Wheels of a 360 kg crawler hang between two beam plates on bolted axles. Fitters cannot see the bolt holes while they hold a heavy wheel, so something on each plate must find the place for them.

- Datum: the centre of the 12.5 mm hole for the M12 axle bolt, on the plate's inner face.
- The axle carries a round spacer of 28 mm diameter that ends 0.5 mm short of the plate, with a 1 mm chamfer. The spacer's bore is 20.1 mm, on a 19.99 mm axle.
- The wheel slides in along the beam with its axle 22 mm too low, and is then lifted straight up.
- The wheel's rim runs 13 mm from the plate.
- Load: 2,650 N upward, at 3 g with the machine on two wheels.
- Mud and water.
- 3,600 a year.

An upside-down U welded to the plate catches the spacer as the wheel goes up. It is laser cut from 4 mm S235, which leaves 9 mm to the rim and holds the spacer over 2.5 mm behind its chamfer.

The seat has a radius of 14.15 mm for a 14 mm spacer, and the axle has 0.055 mm of room all round in the spacer. The lifted axle is then about 0.2 mm off centre, and an M12 bolt with 0.25 mm of room all round still enters.

The legs end 6 mm below the axle line. While the wheel slides in, the spacer's top is 8 mm below that line, so it passes with 2 mm to spare. The mouth flares to 34 mm as a lead-in.

Under load the spacer presses on 28 × 2.5 mm, which is 38 MPa. The body is 48 mm wide, with nearly 10 mm of steel over and beside the seat.

CAD program (OpenSCAD, mm):

```openscad
// Axle saddle. A wheel is lifted until its spacers lie in these, which puts its axle in line with the bolts' holes.

$fn = 96;

SPACER_D = 28;
SADDLE_W = 48;
SADDLE_Z = [-6, 24];
BEAM_T = 4;

w = SADDLE_W / 2;
foot = SADDLE_Z[0];
top = SADDLE_Z[1];
r = SPACER_D / 2 + 0.15;
eps = 0.01;

module outline(foot_r = 2, top_r = 10) {
    hull()
        for (s = [-1, 1]) {
            translate([s * (w - foot_r), foot + foot_r]) circle(foot_r);
            translate([s * (w - top_r), top - top_r]) circle(top_r);
        }
}

// The flared way in for the spacer, from the foot up to the seat
module mouth() {
    polygon([
        [-r, 0],
        [-r - 3, foot],
        [-r - 3, foot - eps],
        [r + 3, foot - eps],
        [r + 3, foot],
        [r, 0]
    ]);
}

linear_extrude(BEAM_T)
    difference() {
        outline();
        mouth();
        circle(r);
    }
```
